- Housing of the minus plug of a 51 V, 150 A battery cable. It sits in a recess 50 deep.
- Datum: the recess wall, z = 0, on the socket pin's axis.
- Socket: pin 8 across, up to z 14; shroud bore 16.8 at its rim, z 19; floor at -9. Below z 1.7, ribs leave a circle of 11.5 free.
- The plus socket instead has a collar 11 across round its pin, up to z 1.7. There the plug must stop before copper meets.
- Copper inside: an upright, 13 across, z 5 to 40.5, bored for the pin; a cable cup, 14 across, leaving at right angles at z 34.
- Latch: 6 wide, on a 2 mm pin 10.9 from the axis, z 25, on the side away from the cable. A spring 3 across, at z 44.6, pushes its button outward.
- Rear cover: M24 x 1.5, with a 24.4 bore over a 22 x 1.5 O-ring.
- No finger may touch copper. Pull: 40 N.
- 2,000 a year.

The copper must be held firmly and be out of reach, so the housing is moulded round it, in flame-retardant PA6 with 30% glass.

A nose tube, 11.4 across at most, reaches down to z -8.5 inside the socket's ribs. The copper starts 13.5 behind its tip, in a bore under 9 wide that no finger enters. On the plus socket the tube lands on the collar, 10.2 short of home. The copper's mouth is then at 15.2 and the pin ends at 14, so 1.2 stays open.

Above the nose, a sleeve fits the shroud with 0.15 all round and the same draft. The head rests on the rim at z 19.

The barrel lies along the cable, so everything but the latch stays within 49 of the wall. It carries the M24 thread and an O-ring groove on 22, which squeezes the ring from 1.5 to 1.2.

A solid head would sink and warp. Grooves 1.8 wide core it, leave about 2.2 round the copper, and give the fingers grip. A slot 6.4 wide takes the latch.

CAD program (CadQuery, mm):

```python
"""Plug body."""

import cadquery as cq
from math import radians, tan

RIGHT, LEFT = -1, 1
SIDES = (RIGHT, LEFT)
UP = (0, 0, 1)
FORE = (-1, 0, 0)
DRAFT_ANGLE = 0.75  # of mouldings, a side
DRAFT = tan(radians(DRAFT_ANGLE))
NOOK_R = 0.25
PIN_D = 8
SOCKET_BORE = 16.8
SOCKET_H = 19
PLUS, MINUS = "plus", "minus"
KEY_D = 11.4
HEAD_D = 27
HEAD_L = 31
BARREL_Z, HEAD_TOP, NOSE_STEP = 34, 47.5, 41.6
BARREL_AXIS, BARREL_SECTION = ((0, 0, 0), (1, 0, 0)), cq.Plane.named("XZ", (0, 0, BARREL_Z))
UPRIGHT_AXIS = ((0, 0, 0), (0, 1, 0))
LABEL_X, LABEL_W = (-6, 8), 16
GRIP_GROOVES, GROOVE_W, SPINE_W = (-3, 1.5, 6, 10, 14, 18, 22), 1.8, 2
NOSE_GROOVE, PLUG_WALL, GLAND_BORE, GLAND_FLOOR = -7.5, 2.2, 18.2, 25
SLEEVE_TIP, SLEEVE_LIP, SLEEVE_PLAY = -8.5, 2, 0.15
CONTACT_D = 13
CONTACT_Z = (5, 40.5)
CONTACT_FLAT = 4
CUP_D = 14
CUP_END = 65
CUP_TIP = -2.5
CUP_SPIGOT = 7.85
FLAT_Z = BARREL_Z - CUP_D / 2 - 1.5
GLAND_D, GLAND_L, O_RING, O_RING_SEAT = 24, 14, (22, 1.5), (HEAD_L + 2.8, HEAD_L + 5)  # thread M24 x 1.5
GLAND_END = HEAD_L + GLAND_L
LATCH_PIVOT = (-10.9, 25)
LATCH_W = 6
LATCH_FLOOR = -8.3
LATCH_BACK = -9.1
LATCH_PIN = (2, 12)
SPRING_D = 3
SPRING_X = (LATCH_BACK, -0.6)
SPRING_Z = 44.6


def at_x(x):
    """Sketch plane in y and z."""
    return cq.Plane.named("YZ", (x, 0, 0))


def at_y(y):
    """Sketch plane in x and z; it extrudes toward -y."""
    return cq.Plane.named("XZ", (0, y, 0))


def at_z(z):
    return cq.Plane.named("XY", (0, 0, z))


def outline(plane, points):
    """A polygon; a third number rounds that corner."""
    wire = cq.Wire.makePolygon([cq.Vector(p[0], p[1]) for p in points], close=True)
    for point in points:
        if len(point) == 3:
            spot = cq.Vector(point[0], point[1])
            corner = min(wire.Vertices(), key=lambda v: (v.Center() - spot).Length)
            wire = wire.fillet2D(point[2], [corner])
    return cq.Workplane(plane).add(wire.moved(cq.Location(plane))).toPending()


def half_section(points):
    """Radii and heights of a round piece."""
    return outline(cq.Plane.named("XZ"), points)


def holes(plane, spots, d, reach):
    """Cutters for round holes to both sides of the plane."""
    return cq.Workplane(plane).pushPoints(spots).circle(d / 2).extrude(reach, both=True)


def drafted(plane, us, vs):
    """A strip that spans us at vs[0], and widens by the draft toward vs[1]."""
    gain = DRAFT * abs(vs[1] - vs[0])
    return outline(plane, [(us[0], vs[0]), (us[1], vs[0]), (us[1] + gain, vs[1]), (us[0] - gain, vs[1])])


def label_pad(underside):
    """Thumb pad on the plug's head, drafted to both sides."""
    half, top = LABEL_W / 2, HEAD_TOP + 0.4
    lean = DRAFT * half
    section = [(-half, underside + lean), (0, underside), (half, underside + lean), (half, top - lean, 0.5), (0, top), (-half, top - lean, 0.5)]
    return outline(at_x(LABEL_X[0]), section).extrude(LABEL_X[1] - LABEL_X[0])


def plug_grooves():
    """Grip grooves; they leave an even wall round both bores, the spring and the latch, and four spines along the barrel."""
    sleeve, deck = CONTACT_D / 2 + PLUG_WALL, NOSE_STEP - PLUG_WALL
    grooves = cq.Workplane()
    for side in SIDES:
        for x in (NOSE_GROOVE, *GRIP_GROOVES):
            floor = LATCH_W / 2 + PLUG_WALL if x == NOSE_GROOVE else SPINE_W / 2
            strip = drafted(at_z(SOCKET_H), (x - GROOVE_W / 2, x + GROOVE_W / 2), (side * floor, side * HEAD_D))
            grooves = grooves.union(strip.extrude(HEAD_TOP))
    wall = half_section([(0, 0), (sleeve, 0), (sleeve, CONTACT_Z[1] + PLUG_WALL - 0.3, 1.5), (0, CONTACT_Z[1] + PLUG_WALL)])
    grooves = (
        grooves.cut(wall.revolve(360, *UPRIGHT_AXIS))
        .cut(holes(at_x(HEAD_L), [(0, BARREL_Z)], CUP_D + 2 * PLUG_WALL + 0.4, HEAD_L))
        .cut(holes(at_x(LABEL_X[0]), [(0, SPRING_Z)], SPRING_D + 2 * PLUG_WALL, -LABEL_X[0]))
        .cut(label_pad(HEAD_TOP - 2))
    )
    web, lean = SPINE_W / 2 + 0.2, DRAFT * HEAD_D
    for side in SIDES:
        spine = drafted(cq.Plane((0, 0, BARREL_Z), UP, FORE), (lean - web, web - lean), (side * HEAD_D, 0))
        grooves = grooves.cut(spine.extrude(HEAD_L, both=True))
    roof = [(-HEAD_D, deck + DRAFT * HEAD_D), (0, deck), (HEAD_D, deck + DRAFT * HEAD_D), (0, 2 * HEAD_TOP)]
    return grooves.cut(outline(at_x(LABEL_X[0]), roof).extrude(-HEAD_D))


def plug_nose(polarity):
    """Sleeve round the contact, the lip that keeps fingers off its face, and the pole's key."""
    root, mouth, r = SOCKET_BORE / 2 - SLEEVE_PLAY, CONTACT_Z[0], KEY_D / 2
    bore, key_tip = PIN_D / 2 + SLEEVE_PLAY, DRAFT * (SLEEVE_LIP - SLEEVE_TIP)

    def outside(z):
        return root - DRAFT * (SOCKET_H - z), z, 0.6

    def inside(z):
        return bore + DRAFT * (mouth - z), z, NOOK_R

    if polarity == PLUS:
        key = [inside(SLEEVE_LIP), (r, SLEEVE_LIP, NOOK_R), (r + key_tip, SLEEVE_TIP, NOOK_R), outside(SLEEVE_TIP)]
    else:
        key = [inside(SLEEVE_TIP), (r - key_tip, SLEEVE_TIP, NOOK_R), (r, SLEEVE_LIP, 0.5), outside(SLEEVE_LIP)]
    section = half_section([(0, mouth), (bore, mouth), *key, (root, SOCKET_H), (0, SOCKET_H)])
    return section.revolve(360, *UPRIGHT_AXIS)


def plug_insert():
    """The room that contact and crimp cup take, brazed together."""
    return contact_blank().union(cup_blank())


def gland_room():
    r = GLAND_BORE / 2
    section = [(GLAND_FLOOR, 0), (GLAND_FLOOR, r, 0.6), (GLAND_END, r + DRAFT * (GLAND_END - GLAND_FLOOR)), (GLAND_END, 0)]
    return outline(BARREL_SECTION, section).revolve(360, *BARREL_AXIS)


def latch_room():
    """Slot for the rocker, step for its button and pocket for its spring."""
    half = LATCH_W / 2 + 0.2
    slot = drafted(cq.Plane((0, 0, SOCKET_H), (0, 1, 0), UP), (-half, half), (-LATCH_FLOOR, HEAD_D)).extrude(HEAD_TOP - SOCKET_H)
    step = outline(
        at_y(0), [(LABEL_X[0], NOSE_STEP), (LABEL_X[0], HEAD_TOP + 2), (-HEAD_D, HEAD_TOP + 3), (-HEAD_D, NOSE_STEP - 0.3)]
    ).extrude(HEAD_D / 2 + 2, both=True)
    pocket = cq.Solid.makeCone(
        SPRING_D / 2 + 0.15,
        SPRING_D / 2 + 0.25,
        SPRING_X[1] - LABEL_X[0],
        pnt=cq.Vector(SPRING_X[1], 0, SPRING_Z),
        dir=cq.Vector(*FORE),
    )
    return slot.union(step).union(cq.Workplane(obj=pocket))


def plug_moulding(polarity):
    """Right-angle housing, moulded round its contact: a keyed sleeve that enters the socket, a ribbed head, and a threaded barrel with the O-ring's groove."""
    r, gland, seat, (near, far) = HEAD_D / 2, GLAND_D / 2, O_RING[0] / 2, O_RING_SEAT
    head = half_section([(0, SOCKET_H), (r - 0.2, SOCKET_H), (r - 0.2, HEAD_TOP - 1.7, 3), (0, HEAD_TOP - 1.4)])
    barrel = outline(BARREL_SECTION, [(0, 0), (0, r - 0.5), (LABEL_X[1], r), (HEAD_L, r), (HEAD_L, gland), (near, gland), (near, seat), (far, seat), (far, gland),
                                      (GLAND_END - 1, gland), (GLAND_END, gland - 1), (GLAND_END, 0)])
    body = (
        head.revolve(360, *UPRIGHT_AXIS)
        .union(barrel.revolve(360, *BARREL_AXIS))
        .union(label_pad(NOSE_STEP))
        .union(plug_nose(polarity))
    )
    for room in (plug_grooves(), latch_room(), gland_room(), plug_insert()):
        body = body.cut(room)
    for side in SIDES:  # spot faces for the drill
        body = body.cut(holes(at_y(side * HEAD_D / 2), [LATCH_PIVOT], LATCH_PIN[0] + 0.8, (HEAD_D - LATCH_PIN[1]) / 2))
    return body


def contact_blank():
    r, (mouth, top) = CONTACT_D / 2, CONTACT_Z
    blank = half_section([(0, top), (r - 0.5, top), (r, top - 0.5), (r, mouth), (0, mouth)]).revolve(360, *UPRIGHT_AXIS)
    flat = cq.Workplane(at_x(CONTACT_FLAT)).center(0, (FLAT_Z + top) / 2).rect(CONTACT_D, top - FLAT_Z).extrude(r)
    return blank.cut(flat)


def cup_blank():
    r, spigot = CUP_D / 2, CUP_SPIGOT / 2
    section = [(CUP_TIP, 0), (CUP_TIP, spigot - 0.5), (CUP_TIP + 0.5, spigot), (CONTACT_FLAT, spigot), (CONTACT_FLAT, r), (CUP_END, r), (CUP_END, 0)]
    return outline(BARREL_SECTION, section).revolve(360, *BARREL_AXIS)


polarity = MINUS

result = plug_moulding(polarity).cut(holes(at_y(0), [LATCH_PIVOT], LATCH_PIN[0], HEAD_D))
```
